Each end of a lithium-ion cell in a hand-held instrument needs a terminal on a plastic post.
- Post: 4.4 mm wide at its open end, widening 0.02 mm per mm inwards; corners 0.6 mm. At least 3.5 mm of its height is free. The terminal is pushed on from the open end.
- The cell's axis meets the post's face 4 mm in from that end.
- At the plus end a rib starts 7.3 mm in and stands 0.85 mm proud of the face. The plus button, at least 0.8 mm high, must make contact past it; the flat end of a reversed cell must not.
- A lead is soldered to each terminal, and a small coil spring to the one at the minus end.
- Current: 0.3 A at most.
- It must stay put without a screw or adhesive.
- Two per instrument, 8,000 a year.

A spring clip does all of this in one piece. I form it from 0.25 mm phosphor bronze strip, which is springy, conducts well and solders easily, and plate it with nickel.

It is a U that straddles the post. The gap between its jaws is 4.25 mm, so the 4.4 mm post spreads them from the start, and more as the clip goes in. The jaws are 2.8 mm deep. Inside bends of 0.5 mm, twice the thickness, form without cracking and clear the post's corners.

The thickness also decides the polarity guard. With the shoulder of the cell on the rib, a 0.8 mm button ends 0.05 mm short of the post, so it meets the 0.25 mm strip with 0.2 mm to spare. A reversed cell stops 0.6 mm away. The clip is 6 mm long, centred on the cell, and ends 0.3 mm before the rib.

The part in FreeCAD (millimetres):

```python
"""Contact."""

import FreeCAD as App
import Part
from FreeCAD import Vector

POST_W = 4.4
CONTACT_T, CONTACT_L, CONTACT_JAW, CONTACT_R, CONTACT_GAP = 0.25, 6, 2.8, 0.5, POST_W - 0.15

half = CONTACT_GAP / 2


def rounded_block(half_width, top, radius):
    """Block from the jaw's open end up to top, with its two long top edges rounded."""
    block = Part.makeBox(2 * half_width, CONTACT_L, CONTACT_JAW + top,
                         Vector(-half_width, -CONTACT_L / 2, -CONTACT_JAW))
    edges = [e for e in block.Edges
             if abs(e.CenterOfMass.z - top) < 1e-6 and abs(e.CenterOfMass.x) > half_width / 2]
    return block.makeFillet(radius, edges)


outer = rounded_block(half + CONTACT_T, CONTACT_T, CONTACT_R + CONTACT_T)
inner = rounded_block(half, 0, CONTACT_R)
contact = outer.cut(inner)

result = contact
Part.show(result)
```
